- Function: one springing path from a plug's blade to a circuit board in an RJ45 jack, for pins 1, 3, 5 and 7.
- Axes: x from the cable axis, z back from the jack's face; the part lies in one x-z plane.
- Plug: IEC 60603-7. Its blade pushes toward -x and needs at least 1 N; 750 matings.
- Board: plated hole Ø0.8 at x -3, from z 11.2 to 12.8.
- Plastic comb: floor at x -6.05; slots 0.58 wide that end at x -1.05 between z 8.6 and 10.5; a gripping pocket 0.76 wide at x -4.75 to -4.05, floor at z 10.
- Zinc wall in front at z 1: stay 0.5 away.
- Neighbouring contacts: 1.02 to each side.
- Current: 1.5 A.
- Four per jack: 2,000,000 a year.

A contact that flexes 750 times and carries 1.5 A calls for phosphor bronze in spring temper, plated with gold on nickel. Strip of 0.4 × 0.5 leaves 0.52 between neighbours, and 0.37 beside the tang.

From its tail the strip runs along the comb's floor to the front, turns back in a U and leans 3°, then 30°, to a free tip at z 9.15. The long arm gives a soft spring: an estimated 1.0 to 1.4 N at up to 650 MPa, still to be tested. The U stops at z 1.8, which is 0.8 from the zinc. The tip stays inside its slot.

All bends have an inner radius of 0.8, twice the thickness, so that spring-hard strip doesn't crack. A tang 0.8 wide bites 0.02 a side into its pocket and takes the push of assembly off the solder joint. The tail is pointed and stands 0.4 out of the board.

CAD program (CadQuery, mm):

```python
"""Odd contact."""

from math import radians, tan
import cadquery as cq

BOARD_Z = 11.2
BOARD_T = 1.6
BOARD_TOP = BOARD_Z + BOARD_T
TAIL_OUT = 0.4
TAIL_POINT = 0.15
CONTACT_T, CONTACT_W, CONTACT_BEND_R = 0.4, 0.5, 0.8
CONTACT_X, CONTACT_TURN, CONTACT_LEANS = -5.8, 2.02, (3, 30)
CONTACT_NOSE, CONTACT_KNEE, CONTACT_TIP, CONTACT_JOG = 2, 5, 9.15, 10.2
ROW_X = (-3, -1.2)
TANG_X = (-1.7, -1.1)
TANG_W = 0.8


def ribbon(corners, thickness, radius):
    """The edge view of a bent strip, from the corners of its middle line."""
    points = [cq.Vector(x, z, 0) for x, z in corners]
    runs = [(b - a).normalized() for a, b in zip(points, points[1:])]
    normals = [cq.Vector(-run.y, run.x, 0) for run in runs]
    half = thickness / 2

    # Each bend: its centre, its signed middle radius, and the normals at its start, middle and end
    bends = []
    for point, run, n1, n2 in zip(points[1:], runs[1:], normals, normals[1:]):
        middle = (n1 + n2).normalized()
        r = radius + half if n1.dot(run) > 0 else -(radius + half)
        bends.append((point + middle * (r / middle.dot(n1)), r, (n1, middle, n2)))

    start, end = normals[0] * half, normals[-1] * half
    face = cq.Workplane("XZ").moveTo(*(points[0] + start).toTuple()[:2])
    for centre, r, directions in bends:
        a, b, c = [(centre + n * (half - r)).toTuple()[:2] for n in directions]
        face = face.lineTo(*a).threePointArc(b, c)
    face = face.lineTo(*(points[-1] + end).toTuple()[:2]).lineTo(*(points[-1] - end).toTuple()[:2])
    for centre, r, directions in reversed(bends):
        a, b, c = [(centre - n * (half + r)).toTuple()[:2] for n in directions]
        face = face.lineTo(*c).threePointArc(b, a)
    return face.lineTo(*(points[0] - start).toTuple()[:2]).close()


def contact_corners(row_x):
    """Middle line of a spring contact in x and z, from its tail to its free tip."""
    turn_x = CONTACT_X + CONTACT_TURN
    knee_x = turn_x + (CONTACT_KNEE - CONTACT_NOSE) * tan(radians(CONTACT_LEANS[0]))
    tip_x = knee_x + (CONTACT_TIP - CONTACT_KNEE) * tan(radians(CONTACT_LEANS[1]))
    return [(row_x, BOARD_TOP + TAIL_OUT), (row_x, CONTACT_JOG), (CONTACT_X, CONTACT_JOG), (CONTACT_X, CONTACT_NOSE),
            (turn_x, CONTACT_NOSE), (knee_x, CONTACT_KNEE), (tip_x, CONTACT_TIP)]


row_x = ROW_X[0]

contact = (
    ribbon(contact_corners(row_x), CONTACT_T, CONTACT_BEND_R)
    .extrude(CONTACT_W / 2, both=True)
    .faces(">Z").edges("|X").chamfer(TAIL_POINT)
)
tang = (
    cq.Workplane("XY")
    .box(TANG_X[1] - TANG_X[0], TANG_W, CONTACT_T)
    .translate((row_x + sum(TANG_X) / 2, 0, CONTACT_JOG))
)

result = contact.union(tang)
```
